A quadcopter's arm ends need a bumper that is also its landing foot. The datum is the motor's axis at the arm's lower face, X pointing outward. The arm is 9 mm thick and 38 mm wide here, and its end runs through (10, −19), (17, −13), (20, −2), (28, 8), (28, 15) and (14, 19), with rounded corners. Four M4 motor screws with 7.6 mm heads come from below on a 30 mm circle, at 45° to X. Each clamps through a metal sleeve 6 mm in diameter and 2 mm long. A key must reach the rotor's end screw on the axis. Bolt heads under the body hang 7 mm below the datum and must clear the ground. Expect hard landings on gravel, with the whole 40 N weight on one foot, and rain in storage. Two per aircraft make 800 a year.

Something that is struck at every landing should give and recover, so the guard is TPU. At 800 a year a mould pays, and walls and cores have draft for it.

A rim 8 mm high follows the arm's end with 0.2 mm of play, about 2.7 mm thick at the base and 2.3 mm at the edge. It is open toward the body, so the guard goes on from below. The floor is 3.5 mm thick, and 2.2 mm under the screw heads against the 2 mm sleeves: the screws squeeze it there by a tenth and then clamp on metal.

The foot reaches 13 mm down, which leaves 6 mm under the bolt heads. It tapers from 38 × 30 mm to 12 × 12 mm, where 40 N gives about 0.3 MPa. Two crossed pockets core it out, to save weight and avoid a thick lump that would sink in the mould. A 3.4 mm hole on the axis drains them and admits the key.

CAD program (CadQuery, mm):

```python
"""Left-hand guard."""

from math import radians, sqrt, tan
import cadquery as cq

PLATE_T = 4
BOTTOM_Z = 9
ARM_Z = BOTTOM_Z + PLATE_T
ARM_W = 24
ARM_PAD = [(-34, -ARM_W / 2), (-12, -19), (10, -19), (17, -13), (20, -2), (28, 8), (28, 15), (14, 19), (-12, 19), (-34, ARM_W / 2)]
MOTOR_PCD = 30
GUARD_WALL, GUARD_H, GUARD_FLOOR, GUARD_SKIRT, GUARD_WALL_FROM = 2.8, 8, 2.2, 3.5, -6
GUARD_OUTLINE = [(-19, -8), (-8, -19), *ARM_PAD[2:-2], (-8, 19), (-19, 8)]
GUARD_PLAY, GUARD_DRAFT = 0.2, 1.5
SPACER_D = 6
DRAIN_D = 3.4  # lets rain out, and a key in to the shaft screw
SKID_X, SKID_SIZE, FOOT_X, FOOT_SIZE, GUARD_BORE_D = -1, (38, 30), -5, (12, 12), 8.4
SKID_CORES = [[(0, -1.5, 30, 8.4), (-2.5, -1.5, 29.6, 8), (-10, -4.5, 9, 7.4)], [(0, 0, 8.4, 24), (-2.5, 0, 8, 23.6), (-7.5, -0.4, 6.6, 12)]]
SIDES = (1, -1)


def both_sides(points):
    return [(side * x, y) for x, y in points for side in SIDES]


def square(pitch, y=0):
    return both_sides([(pitch / 2, y - pitch / 2), (pitch / 2, y + pitch / 2)])


MOTOR_HOLES = square(MOTOR_PCD / sqrt(2))


def guard_section(z, grow):
    """The tip of the arm's pad, grown by so much."""
    return cq.Workplane("XY", origin=(0, 0, z)).polyline(GUARD_OUTLINE).close().offset2D(grow, "intersection").val()


def rounded(z, x, length, width, radius):
    """A rounded rectangle, centred at x and z."""
    return cq.Sketch().rect(length, width).vertices().fillet(radius).moved(cq.Location(cq.Vector(x, 0, z)))


slope, outside = tan(radians(GUARD_DRAFT)), GUARD_PLAY + GUARD_WALL
shell = cq.Solid.makeLoft([guard_section(-GUARD_SKIRT, outside - 0.1), guard_section(-GUARD_FLOOR, outside),
                           guard_section(GUARD_H, outside - slope * (GUARD_H + GUARD_FLOOR))], True)
cavity = cq.Solid.makeLoft([guard_section(0, GUARD_PLAY), guard_section(GUARD_H, GUARD_PLAY + slope * GUARD_H)], True)
opening = (  # the wall is open toward the body
    cq.Workplane("XZ")
    .polyline([(-40, 0), (GUARD_WALL_FROM - 1, 0), (GUARD_WALL_FROM, GUARD_H), (-40, GUARD_H)])
    .close()
    .extrude(40, both=True)
)
skid = (  # landing skid
    cq.Workplane("XY")
    .placeSketch(rounded(-GUARD_SKIRT, SKID_X, *SKID_SIZE, 9), rounded(-ARM_Z, FOOT_X, *FOOT_SIZE, 3))
    .loft(ruled=True)
)
part = cq.Workplane("XY").add(shell).cut(cq.Workplane(obj=cavity)).cut(opening).union(skid)
for rows in SKID_CORES:
    part = part.cut(cq.Workplane("XY").placeSketch(*[rounded(*row, 3) for row in rows]).loft(ruled=True))

bore = cq.Solid.makeCone(GUARD_BORE_D / 2 + slope * ARM_Z, GUARD_BORE_D / 2, ARM_Z, pnt=cq.Vector(0, 0, -GUARD_FLOOR - ARM_Z))
for x, y in MOTOR_HOLES:
    part = part.cut(cq.Workplane(obj=bore.translate(cq.Vector(x, y, 0))))

result = (
    part.copyWorkplane(cq.Workplane("XY", origin=(0, 0, GUARD_H)))
    .pushPoints(MOTOR_HOLES)
    .hole(SPACER_D)
    .pushPoints([(0, 0)])
    .hole(DRAIN_D)
)
```
